A rotary evaporator needs 10,000 see-through sample vessels a year, each holding 1,000 ml below its joint, weighing at most 300 g and fitting a space 150 mm across and 225 mm long. Measured from the mouth plane, its socket receives a ground glass cone of 29.2 mm diameter at 0 mm and 26.0 mm at 32 mm depth; a clip holds a rim 39 to 42 mm across on a neck of up to 36 mm, and a push-off nut presses on the end face between 32 and 36 mm diameter. It turns at a slant under full vacuum with up to 1 kg of solvent, sees −80 to 200 °C with slow changes, must drain when tipped 140° from upright, and rests in a cork ring with an 80 to 90 mm opening.

Vacuum and draining set the form: a 131 mm sphere keeps the wall in compression, and a straight shoulder 31° from the axis runs down to the mouth when tipped. Borosilicate glass 3.3 is clear and takes the solvents and heat.

The bulb is mould-blown at 1.8 mm to stay light. Its shoulder thickens to 2.8 mm, matching a socket formed from tube, and the two are flame-fused at a 37 mm collar. The flask is annealed before its bore is ground, because the flame would distort a finished taper.

The bore tapers 1:10 from 29.2 mm. Its ground face ends 1 mm past the cone's tip, then opens out so that the tool can run clear and the cone seats on the taper alone. A 40.5 mm bead over a 34.5 mm neck gives the clip a 3 mm ledge, and its flat top takes the nut.

CAD program (build123d, mm):

```python
"""Flask. Bulb and socket as one body; the origin is the lowest point."""

from math import cos, radians, sin, tan
from build123d import *

height = 203
bulb_d = 131
wall = 1.8
shoulder_angle = 31  # from the axis
shoulder_blend = 4
swell_d = 54  # from this bore upward the shoulder thickens to the collar's wall
swell_blend = 100
collar_d = 37
collar_wall = 2.8
seam_z = 165  # leaves the bulb a straight land to crack off and fuse on
flare_z = 1  # above the seam
flare_blend = 5
mouth_d = 29.2
ground_length = 32
taper = 1 / 10  # on the diameter
lead_in = 1  # fire-polished round at the mouth; the full ground length lies below it
relief_blend = 3  # under the taper the bore opens out to the collar's wall
neck_foot_d = 34
neck_top_d = 34.5
bead_d = 40.5
bead_height = 7.5
bead_band = 5.2  # its straight part, above the sloped underside
bead_round = 1.8
slope = radians(shoulder_angle)
bulb_r = bulb_d / 2
collar_r = collar_d / 2
collar_bore_r = collar_r - collar_wall
throat_blend = shoulder_blend + collar_wall
socket_length = height - seam_z


def bottom_arc(inset=0):
    """Pole, equator and foot of the shoulder as (r, z), inset from the outer face."""
    radius = bulb_r - inset
    return [(0, inset), (radius, bulb_r), (radius * cos(slope), bulb_r + radius * sin(slope))]


def on_shoulder(r, inset=0):
    """The point (r, z) of the shoulder's cone, inset from the outer face."""
    return r, bulb_r + (bulb_r - inset) / sin(slope) - r / tan(slope)


def bulb_outline():
    """Pole, equator, foot of the shoulder, throat and seam as (r, z)."""
    return [*bottom_arc(), on_shoulder(collar_r), (collar_r, seam_z)]


def room_outline():
    """Pole, equator, foot of the shoulder, start of the swell, throat and seam as (r, z)."""
    swell, throat = on_shoulder(swell_d / 2, wall), on_shoulder(collar_bore_r, collar_wall)
    return [*bottom_arc(wall), swell, throat, (collar_bore_r, seam_z)]


def socket_outline():
    """Seam, start of the flare, foot and top of the neck, lower and upper edge of the bead as (r, z) from the seam."""
    return [
        (collar_r, 0),
        (collar_r, flare_z),
        (neck_foot_d / 2, socket_length - ground_length),
        (neck_top_d / 2, socket_length - bead_height),
        (bead_d / 2, socket_length - bead_band),
        (bead_d / 2, socket_length),
    ]


def bore_outline():
    """Seam, start of the relief, small end of the taper and mouth as (r, z) from the seam."""
    depth = lead_in + ground_length
    return [
        (collar_bore_r, 0),
        (collar_bore_r, flare_z),
        ((mouth_d - taper * depth) / 2, socket_length - depth),
        (mouth_d / 2, socket_length),
    ]


def corners(sketch, *points):
    """The corners of a sketch at these points."""
    return [sketch.vertices().sort_by_distance((r, z, 0))[0] for r, z in points]


with BuildPart() as flask:
    # Round bottom, tangent shoulder and land
    pole, equator, shoulder, throat, seam = bulb_outline()
    floor, belly, shoulder_inside, swell, throat_inside, seam_inside = room_outline()
    with BuildSketch(Plane.XZ) as section:
        with BuildLine():
            ThreePointArc(pole, equator, shoulder)
            Polyline(shoulder, throat, seam, seam_inside, throat_inside, swell, shoulder_inside)
            ThreePointArc(shoulder_inside, belly, floor)
            Line(floor, pole)
        make_face()
        fillet(corners(section, throat), shoulder_blend)
        fillet(corners(section, throat_inside), throat_blend)
        fillet(corners(section, swell), swell_blend)
    revolve(axis=Axis.Z)

    # Flare, neck and bead round the ground bore
    seam, flare, neck_foot, neck_top, bead_foot, bead_top = socket_outline()
    seam_inside, relief, small_end, mouth = bore_outline()
    with BuildSketch(Plane.XZ.shift_origin((0, 0, seam_z))) as section:
        with BuildLine():
            Polyline(seam, flare, neck_foot, neck_top, bead_foot, bead_top)
            Polyline(bead_top, mouth, small_end, relief, seam_inside, seam)
        make_face()
        fillet(corners(section, flare, neck_foot), flare_blend)
        fillet(corners(section, neck_top, bead_foot, bead_top), bead_round)
        fillet(corners(section, relief), relief_blend)
        fillet(corners(section, mouth), lead_in)
    revolve(axis=Axis.Z)

result = flask.part
```
